A 16 mm pin goes through a fork and must not work its way out. Your clip is riveted to the pin's end, holds on to the fork, and lets go when pushed by thumb. It then swings round with the pin, so nothing gets lost.

Measure from the pin's axis, along the fork, and from the flat cheek that the clip lies on. The cheek ends at about 38 mm. A round neck, 26 mm in diameter, runs from 40 to 64 mm, its axis 16 mm below the cheek. A lock nut follows directly. The pin has a 12 mm spigot for riveting, with a finished head 16 mm across.

The clip carries no thrust, only vibration and the pin's weight, but it is opened many times. Damp air, -20 to 80 °C. 20,000 a year.

A spring that snaps over the round neck needs no extra feature on the fork. I stamp it from 0.6 mm C75S strip, form it soft, then harden it to 48 HRC, plate and bake it.

A flat leaf with a 12.1 mm hole lies on the cheek. Its 3.6 mm rim, along both sides and round the nose, stiffens it so that the bending stays in the collar. Just past the cheek's end the strip steps down 3 mm to the neck.

The collar runs from 45 to 63 mm and stays 1 mm clear of the lock nut. One arm reaches 212 degrees round the neck, the other 44, so the neck cannot leave without spreading them. A collar of the neck's own 13 mm radius would only touch it and could rattle. So I roll the long arm 1.5 degrees further over the same length, to a radius of 12.88 mm, before it is hardened. Its free end then stands 0.23 mm into the neck's place, so that it grips. The short arm ends in a flare that guides the neck in. The long arm ends in a curl for the thumb. I estimate a push of about 30 N and 700 MPa in the strip; both have to be tested.

The model, in OpenSCAD:

```openscad
// Spring clip. A rimmed leaf on the cheek, a step, and a collar that snaps sideways over the fork's neck.

$fn = 96;
eps = 0.01;

FORK_W = 32;
NECK_D = 26;
CLIP_T = 0.6;
CLIP_BEND_R = 1.2;
CLIP_SLIT = 0.8;
CLIP_HOLE_D = 12.1;
LEAF_W = 23.4;
RIM_H = 3.6;
RIM_L = 37;
RIM_FOOT = 0.3;
STEP_AT = 38.8;
STEP_ANGLE = 50;
COLLAR_FROM = 45;
COLLAR_TO = 63;
SHORT_ARM_ANGLE = 44;
SHORT_ARM_R = 3;
FLARE_ANGLE = 65;
FLARE_L = 2.5;
LONG_ARM_ANGLE = 50;
LONG_ARM_R = 4;
LONG_ARM_WRAP = 212;
CURL_ANGLE = 200;
CURL_R = 2.6;
COLLAR_PRELOAD = 1.5;  // degrees that the long arm is rolled further than it sits

function turn(v, angle) = [v.x * cos(angle) - v.y * sin(angle), v.x * sin(angle) + v.y * cos(angle)];

// One face of bent strip, side above its underside, from step i on
function strip_edge(steps, side, at = [0, 0], heading = 0, i = 0) =
    let (way = turn([1, 0], heading), up = turn([0, 1], heading))
    i == len(steps) ? [at + up * side] :
    let (
        flat = steps[i][0],
        angle = steps[i][1],
        radius = steps[i][2],
        bend = at + way * flat,
        centre = bend + up * (angle > 0 ? radius + CLIP_T : -radius),
        arm = bend + up * side - centre,
        n = ceil(abs(angle) / 360 * $fn),
        end = angle == 0 ? bend : centre + turn(bend - centre, angle)
    )
    concat(
        [at + up * side],
        angle == 0 ? [] : [for (k = [0 : n - 1]) centre + turn(arm, angle * k / n)],
        strip_edge(steps, side, end, heading + angle, i + 1)
    );

// The section of bent strip. Steps are [flat, angle, inner radius] along its underside; a positive angle folds up.
module strip(steps) {
    under = strip_edge(steps, 0);
    over = strip_edge(steps, CLIP_T);
    polygon(concat(under, [for (i = [len(over) - 1 : -1 : 0]) over[i]]));
}

// Strip that is bent across the clip, from one y to another
module across(steps, from, to) {
    translate([0, to, 0])
        rotate([90, 0, 0])
            linear_extrude(to - from)
                strip(steps);
}

STEP_DROP = (FORK_W - NECK_D) / 2;
RIM_R = LEAF_W / 2 - CLIP_T;
LEAF_FLAT = RIM_R - CLIP_BEND_R;
RIM = [[LEAF_FLAT, 90, CLIP_BEND_R], [RIM_H - CLIP_BEND_R - CLIP_T, 0, 0]];
STEP_FLAT = (STEP_DROP - (2 * CLIP_BEND_R + CLIP_T) * (1 - cos(STEP_ANGLE))) / sin(STEP_ANGLE);
STEP_END = STEP_AT + (2 * CLIP_BEND_R + CLIP_T) * sin(STEP_ANGLE) + STEP_FLAT * cos(STEP_ANGLE);
SHORT_FLAT = (NECK_D / 2 - SHORT_ARM_R) * tan(SHORT_ARM_ANGLE / 2);
LONG_FLAT = (NECK_D / 2 - LONG_ARM_R) * tan(LONG_ARM_ANGLE / 2);
TAIL = [[STEP_AT, -STEP_ANGLE, CLIP_BEND_R], [STEP_FLAT, STEP_ANGLE, CLIP_BEND_R], [COLLAR_TO - STEP_END, 0, 0]];
SHORT_ARM = [[SHORT_FLAT, -SHORT_ARM_ANGLE, SHORT_ARM_R], [SHORT_FLAT - 1, FLARE_ANGLE, CLIP_BEND_R], [FLARE_L, 0, 0]];
// The long arm is drawn free: the same length as on the neck, rolled tighter, so it stands into the neck that it grips
LONG_ROLL = LONG_ARM_WRAP - LONG_ARM_ANGLE + COLLAR_PRELOAD;
LONG_ROLL_R = NECK_D / 2 * (LONG_ROLL - COLLAR_PRELOAD) / LONG_ROLL;
LONG_ARM = [[LONG_FLAT, -LONG_ARM_ANGLE, LONG_ARM_R], [LONG_FLAT, -LONG_ROLL, LONG_ROLL_R], [1, CURL_ANGLE, CURL_R]];
NOSE_R = RIM_R - 0.2;
NOSE_HALF_W = LEAF_FLAT - 0.3;
LEAF_END = COLLAR_FROM - CLIP_SLIT;
TAIL_OUTLINE = [[LEAF_FLAT, CLIP_SLIT], [LEAF_FLAT, LEAF_END], [LONG_FLAT, LEAF_END], [LONG_FLAT, COLLAR_TO],
                [-SHORT_FLAT, COLLAR_TO], [-SHORT_FLAT, LEAF_END], [-LEAF_FLAT, LEAF_END], [-LEAF_FLAT, CLIP_SLIT]];

module tail() {
    intersection() {
        rotate([90, 0, 90])
            linear_extrude(LEAF_W, center = true)
                strip(TAIL);
        linear_extrude(2 * FORK_W, center = true)
            polygon(TAIL_OUTLINE);
    }
}

module nose() {
    linear_extrude(CLIP_T)
        intersection() {
            circle(NOSE_R);
            square([2 * NOSE_HALF_W, 2 * NOSE_R], center = true);
        }
}

module clip() {
    difference() {
        union() {
            tail();
            nose();
            for (side = [0, 1])
                mirror([side, 0, 0]) {
                    across(RIM, CLIP_SLIT, RIM_L);
                    translate([0, 0, -STEP_DROP])
                        across(side == 0 ? LONG_ARM : SHORT_ARM, COLLAR_FROM, COLLAR_TO);
                }
            // The rim is rolled round the nose from one side
            rotate([0, 0, 180])
                rotate_extrude(angle = 180)
                    translate([RIM_R, RIM_FOOT])
                        square([CLIP_T, RIM_H - RIM_FOOT]);
            translate([-LEAF_W / 2, -eps, RIM_H - RIM[1][0]])
                cube([CLIP_T, CLIP_SLIT + 2 * eps, RIM[1][0]]);
        }
        translate([0, 0, -1])
            cylinder(d = CLIP_HOLE_D, h = RIM_H + 2);
    }
}

clip();
```
